A swinging arm turns on a vertical shaft in a square column. Please design what keeps the shaft's bearings from being pulled out of the column's top.

Heights are from the column's top face, positions from the shaft axis.

- Column: 52 mm square, corners clipped 6 mm, with M3 threads on a 35 mm square.
- Upper bearing: 32 mm outside, its top flush with the column. Its outer ring spans 21 to 32 mm diameter; the inner ring turns with the shaft.
- Shaft: 20.2 mm diameter where it leaves the bearing. A 38 mm flange turns with it, its underside 4 mm up.

The piece goes over the shaft's lower end before the bearings do. Worst load: someone lifts the whole 8 kg machine by its arm, 80 N upward. Grit and oil mist are about. Yearly need: 200.

The plate has to fit in the 4 mm under the turning flange. At 3.04 mm thick it leaves 0.96 mm of running gap. The four M3 screws lie outside the flange; their holes are countersunk, and the heads end flush.

The 26 mm bore laps the outer ring by 3 mm all round. It stays 2.9 mm clear of the turning shaft and doesn't reach the inner ring. The plate slips over the shaft whole, so it needs no split.

At 80 N each screw sees 20 N, so strength decides nothing; plain 5052 sheet is enough. The outline, bore and countersinks are milled in one clamping. The outline follows the column's clipped square but is 0.5 mm smaller on each side, so a small misplacement doesn't show as an overhanging edge.

The model, in FreeCAD:

```python
"""Bearing cap."""

import FreeCAD as App
import Part
from FreeCAD import Vector


def grid(first, second):
    return [(a, b) for a in first for b in second]


def square(a):
    """The corners of a square hole pattern."""
    return grid(both(a / 2), both(a / 2))


def both(half, middle=0):
    return middle - half, middle + half


CLEARANCE = {2.5: 2.9, 3: 3.4, 4: 4.5, 5: 5.5, 6: 6.6}
SUNK_HEAD = 2.24  # ISO 10642, times the thread's diameter
COLUMN, COLUMN_CLIP = 52, 6
CAP_T, CAP_BORE, CAP_SCREWS = 3.04, 26, square(35)


def clipped(across, up, clip):
    (a, b), (c, d) = across, up
    corners = [(a + clip, c), (b - clip, c), (b, c + clip), (b, d - clip), (b - clip, d), (a + clip, d), (a, d - clip), (a, c + clip)]
    points = [Vector(x, y, 0) for x, y in corners]
    return Part.Face(Part.makePolygon(points + points[:1]))


def countersunk(x, y, top, m, depth):
    mouth = SUNK_HEAD * m + 0.04
    sink = (mouth - CLEARANCE[m]) / 2
    hole = Part.makeCylinder(CLEARANCE[m] / 2, depth - sink, Vector(x, y, top - depth))
    head = Part.makeCone(CLEARANCE[m] / 2, mouth / 2, sink, Vector(x, y, top - sink))
    return hole.fuse(head)


cap = clipped(both(COLUMN / 2 - 0.5), both(COLUMN / 2 - 0.5), COLUMN_CLIP).extrude(Vector(0, 0, CAP_T))
cap = cap.cut(Part.makeCylinder(CAP_BORE / 2, CAP_T))
for x, y in CAP_SCREWS:
    cap = cap.cut(countersunk(x, y, CAP_T, 3, CAP_T))

result = cap.removeSplitter()
Part.show(result)
```
